Both ends of an open toothed belt are held in a grooved block under a carriage. This part keeps the teeth in their grooves.
- Belt: 15 wide, back 1.25 thick above the grooved face, seven teeth at each end, pull up to 200 N.
- Heights from the belt's lower edge: the block has a land from 24 upward that stands 1 mm proud of the grooved face. Its two M4 threads lie at height 20, 11 each side of the middle.
- The block is 44 long.
- Room: 10 mm outward from the land, screw heads (4 mm) included; 5 mm below the belt; upward to height 29, where on one of the three axes a guide block overhangs everything more than 2.3 mm outside the land.
- Three in each machine, 900 a year.

The teeth carry the pull, 200 / 7 = 29 N each, so the plate only has to stop them from climbing out. A flat piece of 3 mm steel does that. It is laser cut, tumbled and zinc plated, with no bend and no machining.

It is 44 × 29 mm, as long as the block, so all fourteen teeth are covered. In height it runs from 0.5 below the belt to 28.5 above the belt's lower edge, which puts its upper 4.5 mm on the land and leaves 0.5 mm under the guide block. The land leaves 1 mm for a 1.25 mm belt back, so the belt stands 0.25 mm proud. Tightened down, the plate's upper edge stops on the land, but below the screws only the belt carries it: it leans by up to about 1° and presses hardest on the belt's upper edge. Even if the belt didn't give at all, the plate would stand only 0.3 mm off its lower edge, and the teeth are about 1.2 mm deep, so they can't climb out.

Two 4.5 mm holes take the M4 screws between land and belt. With the heads it stands 7 mm out, inside the 10 allowed.

The part in CadQuery (millimetres):

```python
"""Pressure plate. x = 0 is its face on the land, and +x points outward; the belt's lower edge is at z = 6."""

import cadquery as cq


def pair(half, middle=0):
    return middle - half, middle + half


FRAME = 3.04
CLEAR = {3: 3.4, 4: 4.5, 5: 5.5, 6: 6.6, 8: 9}
BELT_Z = 6
CLAMP_L = 44
CLAMP_SCREW_Z = 25
CLAMP_SCREWS = pair(11)


def make_pressure_plate():
    return (
        cq.Workplane("YZ")
        .center(0, BELT_Z + 14)
        .rect(CLAMP_L, 29)
        .extrude(FRAME)
        .edges("|X")
        .fillet(2)
        .cut(
            cq.Workplane("YZ")
            .pushPoints([(y, CLAMP_SCREW_Z + 1) for y in CLAMP_SCREWS])
            .circle(CLEAR[4] / 2)
            .extrude(FRAME)
        )
    )


result = make_pressure_plate()
```
